A load carrier's screen stands on a hollow aluminium column ahead of its base, and two of these brackets, 400 a year, join the column to a welded steel foot plate 80 mm long. Datum is the foot's top face at its centre, with distances forward and up. The column starts 22 mm up, its inner faces lie 84 and 122 mm forward, and its back is open to 54.5 mm up. It is drilled for M5 screws at heights of 41 and 88 mm in front and 73, 148 and 223 mm behind. A wall 47 mm forward reaches 21 mm up, and the load deck's underside is 56 mm up as far as 55 mm forward. A gutter under the deck hangs down to 26 mm up, starting 31 mm behind the datum. People pull at the screen's top, 1.04 m up, with 400 N fore or aft, so each bracket takes half.

The bracket has to pass between the wall and the deck, a gap of 35 mm. Its arm runs from 23 to 54 mm up and is 31 mm deep, with 2 mm clear on both sides. Its bending stress is 200 N × 1.0 m / (10 × 31² / 6 mm³) = 125 MPa, against 235 for S235.

Inside the column the plate turns upward to 238 mm, past the highest screw. It fills the column from front to back with 0.3 mm of play behind, so that it slides in and the screws close the gap. Spreading the screws over that height lowers the forces in the column's thin walls.

The part is 10 mm plate, laser-cut in one piece, with the load in its plane. M5 threads 12 mm deep go into its front and rear edges after it is welded to the foot, so that welding can't shift them.

The model, in CadQuery:

```python
"""Mast cheek, the bracket, drawn flat: x runs aft and y up. The centre of the foot's top face lies at x = -245, y = 202."""

import cadquery as cq

TOP_Z, TOP_T = 182, 10
TOP_FACE = TOP_Z + TOP_T
MAST_Z = 224
MAST_PAD_Y = -367
MAST_BOLT_Z = 243
MAST_SCREW_ZS = (290, 988)
CHEEK_T = 10
CHEEK_ARM_TOP = 256
CHEEK_TOP = 440
CHEEK_PLAY = 0.3
MAST_REAR_PAD_Y, MAST_REAR_SCREW_ZS = -329, (275, 350, 425)
FOOT_SIZE = (150, 80, 10)
FOOT_Y = -245
PITCH = {3: 0.5, 4: 0.7, 5: 0.8, 6: 1, 8: 1.25}
LEFT = (1, 0, 0)
RIGHT = (-1, 0, 0)


def drill_depth(size, depth):
    return depth + 2.5 * PITCH[size]


def blind_thread(size, depth):
    """A tapped hole below z = 0, with the end of its tap drill."""
    core, floor = (size - PITCH[size]) / 2, -drill_depth(size, depth)
    return (
        cq.Workplane("XZ")
        .polyline([(0, 0), (size / 2, 0), (size / 2, -depth), (core, -depth), (core, floor), (0, floor - 0.6 * core)])
        .close()
        .revolve(360, (0, 0, 0), (0, 1, 0))
    )


CHEEK_BACK = MAST_REAR_PAD_Y - CHEEK_PLAY
CHEEK_THREADS = [
    cq.Plane(origin=(y, z, CHEEK_T / 2), normal=way).location
    for y, zs, way in ((MAST_PAD_Y, (MAST_BOLT_Z, MAST_SCREW_ZS[0]), RIGHT), (CHEEK_BACK, MAST_REAR_SCREW_ZS, LEFT))
    for z in zs
]

low = TOP_FACE + FOOT_SIZE[2]
cheek = (
    cq.Workplane("XY")
    .polyline([
        (FOOT_Y + 33, low), (FOOT_Y + 33, low + 16), (FOOT_Y - 5, CHEEK_ARM_TOP), (CHEEK_BACK, CHEEK_ARM_TOP),
        (CHEEK_BACK, CHEEK_TOP), (MAST_PAD_Y, CHEEK_TOP),
        (MAST_PAD_Y, MAST_Z + 1), (FOOT_Y - 33, MAST_Z + 1), (FOOT_Y - 33, low),
    ])
    .close()
    .extrude(CHEEK_T)
    .edges("|Z and >Y")
    .fillet(5)
)
for x, y in ((FOOT_Y - 5, CHEEK_ARM_TOP), (FOOT_Y - 33, MAST_Z + 1)):
    cheek = cheek.edges(cq.selectors.NearestToPointSelector((x, y, CHEEK_T / 2))).fillet(10)

thread = blind_thread(5, 12).val()
for place in CHEEK_THREADS:
    cheek = cheek.cut(cq.Workplane(obj=thread.moved(place)))

result = cheek
```
